- Thumb pad on the end of a hardened steel latch strip, at the front of a mains power supply.
- The strip is 0.8 thick and runs 13.7 mm into the pad from its mouth. It is 7.2 wide for the first 2 mm, then 10. A 2.6 mm hole lies 3 mm from its end.
- The thumb pushes square to the strip's outer face, up to 25 N, and mustn't slip or meet a steel edge.
- Room from the strip's middle plane: 4.4 mm outward to the case's side, 5 mm inward to a mains plug.
- To free the latch, the thumb moves the pad over 5 mm inward.
- Plastics here must be flame-retardant.
- 50,000 a year.

A pushed-on pad could work loose, so this one is moulded straight over the strip in PC-ABS V0. The plastic fills the 2.6 mm hole and closes behind the strip's shoulder, and both hold it without glue.

It is 15.5 long, 13.5 high and 4.6 thick. That puts 1.9 mm of plastic on each face of the steel, 1.8 past its end and 1.75 beside it, so the walls are nearly even and no steel edge is exposed to the thumb. It reaches 2.3 mm inward from the strip's middle and 2.65 outward with its studs, inside both room limits at rest. Pressed, it meets a fitted mains plug after 5 - 2.3 = 2.7 mm, too soon to free the latch, so the plug must be drawn first.

The outer face has 63 small studs, 0.35 high at 1.6 mm pitch, for grip. They point straight out, so the mould half that forms that face can release them. Both halves have 1.5 degrees of draft, and the rims are rounded by 0.5.

The 4 x 2.5 window in the inner face is left by the pin that holds the strip in the mould.

CAD program (CadQuery, mm):

```python
"""Latch cap. Moulded over the spring's paddle, about the place where that enters; the studs face -x."""

import cadquery as cq

RELIEF = 1.0
LATCH_W = 10
LATCH_T = 0.8
LATCH_R = 1.2
LATCH_END = 71
TOOTH_Y = 10
TOOTH_L = 7.5
TOOTH_PITCH = 7.6
NECK_W = TOOTH_PITCH - LATCH_T - 2 * LATCH_R
RIVETS_Y = (55.5, 66.5)
RIVET_HOLE = 2.1
CAP = (4.6, 15.5, 13.5)
CAP_Y = -3.5
CAP_WINDOW = (4, 2.5)
STUD_PITCH, STUDS = 1.6, (7, 9)
PADDLE_END = CAP_Y - CAP[1] + 1.8


def rounded(length, width, r):
    """A centred rectangle with round corners."""
    return cq.Sketch().rect(length, width).vertices().fillet(r).reset()


def latch_plan():
    """The leaf seen from the side: foot, arm, neck, and a paddle with a key hole for the cap"""
    shoulder = TOOTH_Y + TOOTH_L + RELIEF
    lower, upper = (
        [
            (PADDLE_END, LATCH_W / 2),
            (neck, LATCH_W / 2),
            (neck, NECK_W / 2),
            (shoulder, NECK_W / 2),
            (shoulder + 5, LATCH_W / 2),
            (LATCH_END, LATCH_W / 2),
        ]
        for neck in (TOOTH_Y - RELIEF, CAP_Y - 2)
    )
    outline = [(y, -z) for y, z in lower] + upper[::-1]
    return (
        cq.Sketch()
        .polygon(outline + outline[:1])
        .vertices()
        .fillet(0.5)
        .reset()
        .push([(y, 0) for y in RIVETS_Y])
        .circle(RIVET_HOLE / 2, mode="s")
        .reset()
        .push([(PADDLE_END + 3, 0)])
        .circle(1.3, mode="s")
        .reset()
    )


thick, long, high = CAP
cap = (
    cq.Workplane("YZ", origin=(0, -long / 2, 0))
    .placeSketch(rounded(long, high, 1.2))
    .extrude(thick / 2, taper=1.5)
    .faces(">X")
    .edges()
    .fillet(0.5)
    .mirror("YZ", union=True)
)

stud = cq.Solid.makeCone(0.6, 0.35, 0.35)
studs = (
    cq.Workplane("ZY", origin=(-thick / 2, -long / 2, 0))
    .rarray(STUD_PITCH, STUD_PITCH, *STUDS)
    .eachpoint(lambda loc: stud.moved(loc), useLocalCoordinates=True)
)

latch = (
    cq.Workplane("YZ", origin=(-LATCH_T / 2, -CAP_Y, 0))
    .placeSketch(latch_plan())
    .extrude(LATCH_T)
)

# the window of the pin that holds the paddle
window = (
    cq.Workplane("YZ", origin=(LATCH_T / 2, -long / 2, 0))
    .placeSketch(rounded(*CAP_WINDOW, 0.5))
    .extrude(thick, taper=-1)
)

result = cap.union(studs).cut(latch).cut(window)
```
